A portable water tank is filled and poured out through two side holes, and each needs a closure that wet fingers can pull out. Measure from the hole's axis and the tank's outer face.

- Hole: 20 mm diameter through a rigid plastic wall 2.5 mm thick.
- With the tank in place, a fixed wall stands 15 mm outside the face.
- The lid's edge lies 15 mm above the axis, and the flat face ends 14 mm to one side.
- It stays in when the full tank tips over: 0.33 m of water, or 1 N on the hole.
- Air must enter while a pump draws clean water out, and leave while another pumps dirty water in.
- Clean water in one hole, dirty wash water in the other.
- 200,000 a year.

The hole is plain, so the closure has to grip by its own squeeze. EPDM stands water and detergent, and presses into this shape in one piece.

The plug is 20.5 mm across, half a millimetre over the hole. It is a hollow ring with a 2.5 mm wall, so it can give; a solid plug would be hard to push in. It reaches 5.5 mm in, past the 2.5 mm wall, and its last 1.5 mm tapers to find the hole.

A flange 26 mm across and 2 mm thick stops it, and stays clear of the lid's edge and the end of the flat face. The grip is a tab 20 mm long and 3 mm thick. It ends 10 mm from the tank, inside the 15 mm available.

A 1.4 mm hole beside the tab lets air in on the clean side and out on the dirty side. It is always open, so a little water runs out if the tank lies on its side; that is its weak point.

CAD program (build123d, mm):

```python
"""Tank stopper."""

from build123d import *

DRAFT = 0.5
THIN = 2
STRETCH = 0.975
SPOUT_D = 20


def discs(diameter, *centres):
    with BuildSketch(mode=Mode.PRIVATE) as sketch:
        with Locations(*(centres or [(0, 0)])):
            Circle(diameter / 2)
    return sketch.sketch


def oval(centre, length, width, turn=0):
    with BuildSketch(mode=Mode.PRIVATE) as sketch:
        with Locations(centre):
            SlotOverall(length, width, rotation=turn)
    return sketch.sketch


def poly(*corners):
    """A polygon; a third number rounds that corner."""
    points = [c[:2] for c in corners]
    area = sum(a[0] * b[1] - b[0] * a[1] for a, b in zip(points, points[1:] + points[:1]))
    with BuildSketch(mode=Mode.PRIVATE) as sketch:
        Polygon(*(points if area > 0 else points[::-1]), align=None)
        for x, y, radius in (c for c in corners if len(c) > 2 and c[2]):
            fillet(sketch.vertices().sort_by_distance((x, y, 0))[0], radius)
    return sketch.sketch


def drawn(profiles, start, end, axis="Z", slope=DRAFT):
    """Profiles extruded along an axis, narrowing by the draft. They are drawn in (y, z), (x, z) or (x, y)."""
    way = Vector(*(float(axis == name) for name in "XYZ"))
    plane = Plane(way * start, x_dir=(0, 1, 0) if axis == "X" else (1, 0, 0), z_dir=-way if axis == "Y" else way)
    way, solids = way * (1 if end > start else -1), []
    for face in (f for p in (profiles if isinstance(profiles, list) else [profiles]) for f in p.faces()):
        solid = extrude(plane * face, abs(end - start), dir=way, mode=Mode.PRIVATE).solid()
        if slope:
            walls = [f for f in solid.faces() if abs(f.normal_at().dot(way)) < 0.5]
            solid = solid.draft(walls, Plane(plane.origin, z_dir=way), slope)
        solids.append(solid)
    return solids


def pad(profiles, start, end, axis="Z", slope=DRAFT):
    add(drawn(profiles, start, end, axis, slope))


def pocket(profiles, mouth, floor, axis="Z", slope=DRAFT):
    add(drawn(profiles, mouth, floor, axis, slope), mode=Mode.SUBTRACT)


def pierce(profiles, start, end, axis="Z"):
    pocket(profiles, start, end, axis, 0)


def holes(diameter, centres, start, end, axis="Z"):
    pierce(discs(diameter, *centres), start, end, axis)


def turn(*corners, at=(0, 0), mode=Mode.ADD):
    """A profile (radius, z) revolved about an upright axis."""
    revolve(Pos(*at) * (Plane.XZ * poly(*corners)).face(), Axis((*at, 0), (0, 0, 1)), mode=mode)


plug_r = SPOUT_D / 2 / STRETCH
with BuildPart() as stopper:
    turn((0, THIN), (13, THIN), (13, 0), (plug_r, 0), (plug_r, -4), (plug_r - 1, -5.5), (plug_r - 2.5, -5.5), (plug_r - 2.5, 0), (0, 0))
    pad(oval((0, 0), 20, 3), THIN, 10, slope=2)
    holes(1.4, [(0, 5)], 0, THIN)

result = stopper.part
```
